- One of two parallel tracks under an overhead camera carriage.
- Datum: middle of the length, on the rail's centreline. The track runs 2,000 mm each way.
- Cross ties hold it from below with M8 screws at ±1,950, ±1,850, −1,320, −610, 100, 810 and 1,520 mm.
- Polyurethane wheels, 70 mm across and 45 mm wide, roll on top, centred 9.5 mm outward of the centreline. Similar wheels press on the outer side.
- An 8 mm thick shoe must run along the outer side and stop the carriage from lifting.
- A wheel pair, 90 mm apart, brings 151 N at rest and 660 N in an emergency stop.
- Dip between ties: at most 0.2 mm with the carriage at rest.
- Dry studio; 12 a year.

The track needs fixings along its underside, a smooth top and a guide along its side. A 45 mm slotted profile gives all three without machining. Its 10 mm slots take M8 slot nuts wherever a tie lies, and the outer slot leaves the 8 mm shoe 1 mm clear on each side.

The section's second moment is about 148,000 mm⁴. Over the longest gap, 710 mm, 151 N bends it by 151 × 710³ / (48 × 70,000 × 148,000) = 0.11 mm. The emergency load gives 117 N m, or 18 MPa.

The wheels bridge the slot in the running face, as they are far wider than its 10 mm mouth.

The profile is 6063-T6 and comes anodised, so the shop only saws it to 4,000 mm. At that length it fits neither mill nor tumbler; the edges of both ends are broken 0.3 mm by hand.

The model, in CadQuery:

```python
"""Rail."""

import cadquery as cq

EDGE_BREAK = 0.3  # on cut edges that a hand meets
SECTION_L = 2000
PROFILE = 45
SLOT = [(5, 0), (5, 4), (11, 4), (11, 9), (6, 14)]  # half width, depth
PROFILE_CORE, PROFILE_VOID, PROFILE_WALL, PROFILE_CORNER = 10, 7.5, 2, 3  # 2.1 kg a metre
RAIL_L = 2 * SECTION_L


def slot_profile(length):
    half, voids = PROFILE / 2, PROFILE - 2 * PROFILE_WALL - PROFILE_VOID
    end = cq.Workplane("YZ", origin=(-length / 2, 0, 0))
    body = end.rect(PROFILE, PROFILE).extrude(length).edges("|X").fillet(PROFILE_CORNER)
    body = body.cut(end.circle(PROFILE_CORE / 2).extrude(length))
    slot = (
        end.polyline([(half - depth, w) for w, depth in SLOT] + [(half - depth, -w) for w, depth in SLOT[::-1]])
        .close()
        .extrude(length)
    )
    for i in range(4):
        body = body.cut(slot.rotate((0, 0, 0), (1, 0, 0), 90 * i))
    return body.cut(
        end.rarray(voids, voids, 2, 2).rect(PROFILE_VOID, PROFILE_VOID).extrude(length).edges("|X").fillet(1)
    )


def break_ends(part):
    """Breaks the edges of both sawn ends of a length that lies along x."""
    return part.faces("<X or >X").edges().chamfer(EDGE_BREAK)


result = break_ends(slot_profile(RAIL_L))
```
